- Closes one end of a 19.05 mm air cylinder bore, guides a 7.94 mm polished rod and stops the piston.
- Datum: the face towards the piston, struck by a 14 mm rubber washer on the rod.
- The cap is pushed in through the whole bore until it meets an end wall 7.6 mm from the datum. The wall has a 13.2 mm hole to 8.6 mm, then a 15.7 mm recess to the outer face at 10.2 mm. Nothing but the rod may stand beyond that face.
- A 1.5 mm air drilling enters the bore at 2.6 mm, in an undercut from 0.85 to 4.35 mm. Its air must reach the piston even when the washer is pressed against the cap.
- Seals against 17.2 bar with standard O-rings, and must not slide inward.
- Blows: 0.9 kN each stroke, 3.7 kN rarely (estimates).
- Yearly need: 1,000.

Guiding, sealing and stopping can share one piece if its metal is a bearing, so the cap is turned from phosphor bronze and reamed to 8 mm. That leaves 0.06 mm of play on the rod, over 7.1 mm of bearing split by the rod seal's groove.

The outside is 18.97 mm, to slide through the bore. Its seal groove starts at 4.8 mm, beyond the undercut. Only 0.8 mm of metal stands behind that seal, which is enough because it lies flat on the end wall.

Air runs round a groove 1.8 mm wide and through four 1.5 mm holes to the piston side. Their inner edges lie at 7.05 mm radius, just outside the washer's 7 mm, so a resting piston can't cover them. At the groove, 82 mm² carries the stop: 45 MPa at 3.7 kN. The narrowest metal is the 1.35 mm neck that slants from this groove's corner to the rod seal's groove: 51 mm², so 73 MPa, or about 100 MPa with shear counted. Drawn phosphor bronze yields at 250 MPa or more, so it holds.

The 13 mm nose ends 0.1 mm below the outer face. A groove in it takes a thin spring ring, which stops inward movement.

CAD program (CadQuery, mm):

```python
"""Front cap."""

import cadquery as cq

LEAD_IN = 0.3
BORE_D = 19.05
REAR_SEAT_D = 20
MOVING_GROOVE_W = 2.4
BEARING_D, CAP_PLAY, CAP_L = 8, 0.08, 7.6
NOSE_D, NOSE_END = 13, 10.1
CAP_GLAND = 1.2
CAP_GROOVE_W = 2
FRONT_WALL = 0.8  # behind the seal: lies flat on the end wall
FRONT_SEAL_GROOVE = (BORE_D - 2 * CAP_GLAND, CAP_L - FRONT_WALL - CAP_GROOVE_W, CAP_L - FRONT_WALL)
AIR_GROOVE = (13, 1.5, 3.3)
AIR_HOLES, AIR_HOLE_D, AIR_HOLE_R = 4, 1.5, 7.8
ROD_GROOVE = (11, 4.2, 4.2 + MOVING_GROOVE_W)
NOSE_GROOVE = (12.4, 8.75, 9.35)


def turned(outside, inside):
    """A piece turned about Z, from the (diameter, z) points of its half section."""
    points = [(d / 2, z) for d, z in [*outside, *inside[::-1]]]
    return cq.Workplane("XZ").polyline(points).close().revolve(360, (0, 0, 0), (0, 1, 0))


def band(groove, d):
    """The ring that cuts a groove in a face of diameter d."""
    root, start, end = groove
    return turned([(max(root, d), start), (max(root, d), end)], [(min(root, d), start), (min(root, d), end)])


def chamfered_bore(d, length, edge):
    return [(d + 2 * edge, 0), (d, edge), (d, length - edge), (d + 2 * edge, length)]


def middle(groove):
    return (groove[1] + groove[2]) / 2


def cap_outline(seat_d, start, nose_d, nose_end):
    d = seat_d - CAP_PLAY
    return [(d - 2 * LEAD_IN, start), (d, start + LEAD_IN), (d, CAP_L - LEAD_IN), (d - 2 * LEAD_IN, CAP_L),
            (nose_d, CAP_L), (nose_d, nose_end - LEAD_IN), (nose_d - 2 * LEAD_IN, nose_end)]


FRONT_CAP_OUTLINE = cap_outline(BORE_D, 0, NOSE_D, NOSE_END)


def bearing_cap(outline, seal_groove):
    # Air runs round the groove and through the holes to the room beside the washer
    air_holes = (
        cq.Workplane("XY")
        .polarArray(AIR_HOLE_R, 0, 360, AIR_HOLES)
        .circle(AIR_HOLE_D / 2)
        .extrude(middle(AIR_GROOVE))
    )
    return (
        turned(outline, chamfered_bore(BEARING_D, outline[-1][1], LEAD_IN))
        .cut(band(seal_groove, REAR_SEAT_D))
        .cut(band(ROD_GROOVE, BEARING_D))
        .cut(band(AIR_GROOVE, REAR_SEAT_D))
        .cut(air_holes)
    )


result = bearing_cap(FRONT_CAP_OUTLINE, FRONT_SEAL_GROOVE).cut(band(NOSE_GROOVE, NOSE_D))
```
